We need the ring gear of a two-stage planetary track drive, which is also its outer casing. Measure from the face that meets the hub.

- Planets, module 2, 25 degrees, three per stage: 21 teeth on a 39 mm radius, from 32.2 to 66.2 mm; 24 teeth on a 36 mm radius, from 84.2 to 97.2 mm.
- Hub: spigot 128 f7 x 8 mm, with an O-ring 124 x 2.5 in a groove round it that seals on the drum's bore. Twelve M8 on 146 mm, every 30 degrees from 15, reaching 18 mm in. Three 8 mm dowels at 0, 120 and 240, 13.5 mm in.
- Cover, at 103 mm: spigot 128 f7 x 4.5 mm, eight M6 on 146 mm from 0 degrees, 13 mm in; O-ring 128 x 2.5 under its flat face.
- Sprocket: 16 mm plate, bore 162 mm, slid on over the cover and centred at 0 to 16 mm.

Torque is 1,200 N m. Oil inside, mud outside. Our shop can't grind tooth flanks. 600 a year.

Both stages fit one ring: 2 x 39 + 42 and 2 x 36 + 48 both give a 120 mm pitch circle, or 60 teeth. So a single broached toothing, from 31 to 98 mm, serves all six planets. The bore is 128 mm at both ends and the tooth roots 125 mm, so the broach runs clear.

The drum is turned from toughened 42CrMo4 hollow bar, and the teeth are nitrided. Nitriding distorts little, which matters when the flanks can't be ground afterwards.

The outside is 161.5 mm, so the sprocket slides on with 0.25 mm to spare each side before paint. It centres only on a bare land, 162 h8 and 22 mm long. Outside the 128 mm bore the wall is about 17 mm, which leaves room for the screws of both ends. The M8 holes are drilled 26 mm deep and stop short of the teeth.

At the cover end a gland 2 mm deep squeezes the 2.5 mm O-ring by 20%.

CAD program (FreeCAD, mm):

```python
"""Drum."""

import math
import FreeCAD as App
import Part
from FreeCAD import Vector

DRUM_D = 161.5
DRUM_L = 103
LAND_D, LAND_L = 162, 22  # the sprocket is centred on this bare land, h8, next to the hub
SCREW_PCD, DRUM_SCREWS = 146, 12  # evenly spaced
SPIGOT_D = 128
TEETH_FROM, TEETH_TO = 31, 98  # along the drum
COVER_SCREWS = 8
GLAND_D, GLAND_DEPTH = 134.5, 2  # O-ring 128 x 2.5, squeezed endwise by the cover
DOWELS = 3
DOWEL_D = 8
DOWEL_IN = 13.5
M6, M8 = (6, 5, 15, 19), (8, 6.8, 21, 26)  # thread, core drill, tapped depth, drilled depth
MODULE, PRESSURE, BACKLASH, ROOT_ROUND = 2, 25, 0.08, 0.3  # the last 0.3 of each gap in the ring is one arc, R0.6
Z_RING = 60
RING_BORE = MODULE * (Z_RING - 2)
LAND_H8 = LAND_D - 0.04


def C(size):
    return "chamfer", size


def R(size):
    return "fillet", size


DRUM_OUT = [(LAND_H8, 0, C(0.5)), (LAND_H8, LAND_L), (DRUM_D, LAND_L + 2), (DRUM_D, DRUM_L, C(0.3))]
DRUM_IN = [(GLAND_D, DRUM_L), (GLAND_D, DRUM_L - GLAND_DEPTH, R(0.5)), (SPIGOT_D, DRUM_L - GLAND_DEPTH, C(0.3)), (SPIGOT_D, TEETH_TO, R(0.6)),
           (RING_BORE, TEETH_TO, C(1)), (RING_BORE, TEETH_FROM, C(1)), (SPIGOT_D, TEETH_FROM, R(0.6)), (SPIGOT_D, 0, C(1))]


def section(corners):
    """Half section of a turned piece."""
    points = [Vector(d / 2, 0, z) for d, z, *_ in corners]
    starts, ends, dressed = [], [], []
    for i, (d, z, *edge) in enumerate(corners):
        start = end = points[i]
        curve = None
        for dress, size in edge:  # dressed corners are all square
            back = (points[i - 1] - points[i]).normalize()
            ahead = (points[(i + 1) % len(points)] - points[i]).normalize()
            start, end = points[i] + back * size, points[i] + ahead * size
            if dress == "fillet":
                middle = points[i] + (back + ahead) * (size * (1 - math.sqrt(0.5)))
                curve = Part.Arc(start, middle, end)
            else:
                curve = Part.LineSegment(start, end)
        starts.append(start)
        ends.append(end)
        dressed.append(curve)
    edges = []
    for i, curve in enumerate(dressed):
        edges.append(Part.LineSegment(ends[i - 1], starts[i]).toShape())
        if curve:
            edges.append(curve.toShape())
    return Part.Face(Part.Wire(edges))


def turned(corners):
    return section(corners).revolve(Vector(0, 0, 0), Vector(0, 0, 1), 360)


def toothed(module, teeth, pressure, root, crest, thicker, rounded=0):
    """Involute outline with a tooth on +x; thicker is added to the tooth at the pitch circle, and the crest is rounded to that depth."""
    base = module * teeth / 2 * math.cos(math.radians(pressure))

    def involute(r):
        angle = math.acos(base / r)
        return math.degrees(math.tan(angle) - angle)

    def polar(r, angle):
        return Vector(r * math.cos(math.radians(angle)), r * math.sin(math.radians(angle)), 0)

    def point(r, side, turn):
        half = 90 / teeth + math.degrees(thicker / (module * teeth)) + involute(module * teeth / 2) - involute(r)
        return polar(r, turn + side * half)

    def flank(side, turn):
        curve = Part.BSplineCurve()
        curve.interpolate([point(r, side, turn) for r in radii])
        return curve.toShape()

    foot, top = root / 2, crest / 2 - rounded
    radii = [foot + (top - foot) * (k / 5) ** 1.5 for k in range(6)]
    edges = []
    for turn in spaced(teeth):
        edges += [
            flank(-1, turn),
            Part.Arc(point(top, -1, turn), polar(crest / 2, turn), point(top, 1, turn)).toShape(),
            flank(1, turn),
            Part.Arc(point(foot, 1, turn), polar(foot, turn + 180 / teeth), point(foot, -1, turn + 360 / teeth)).toShape(),
        ]
    return Part.Face(Part.Wire(edges))


def ring_hole():
    return toothed(MODULE, Z_RING, PRESSURE, RING_BORE - 0.2, MODULE * (Z_RING + 2.5), BACKLASH, ROOT_ROUND)


def spaced(count, start=0):
    return [start + 360 * k / count for k in range(count)]


def circle_of(r, angles, z=0, flip=False):
    """Places round the axis; flip turns them over, to face the hub."""
    place = App.Placement(Vector(r, 0, z), App.Rotation(Vector(1, 0, 0), 180 if flip else 0))
    return [App.Placement(Vector(0, 0, 0), App.Rotation(Vector(0, 0, 1), a)) * place for a in angles]


def blind_hole(d, core, thread, depth):
    """A drilled hole, tapped or reamed to d for part of its depth, down from z = 0."""
    return turned([(0, 0), (d, 0), (d, -thread), (core, -thread), (core, -depth), (0, -depth - 0.3 * core)])


def drilled(d, depth):
    return turned([(0, 0), (d, 0), (d, -depth), (0, -depth - 0.3 * d)])


SCREW_ANGLES, DOWEL_ANGLES, COVER_ANGLES = spaced(DRUM_SCREWS, 180 / DRUM_SCREWS), spaced(DOWELS), spaced(COVER_SCREWS)

drum = turned(DRUM_OUT + DRUM_IN)
drum = drum.cut(ring_hole().extrude(Vector(0, 0, DRUM_L)))
for hole, places in [
    (blind_hole(*M8), circle_of(SCREW_PCD / 2, SCREW_ANGLES, flip=True)),
    (blind_hole(*M6), circle_of(SCREW_PCD / 2, COVER_ANGLES, DRUM_L)),
    (drilled(DOWEL_D, DOWEL_IN), circle_of(SCREW_PCD / 2, DOWEL_ANGLES, flip=True)),
]:
    drum = drum.cut([hole.transformed(place.toMatrix()) for place in places])

result = drum
Part.show(result)
```
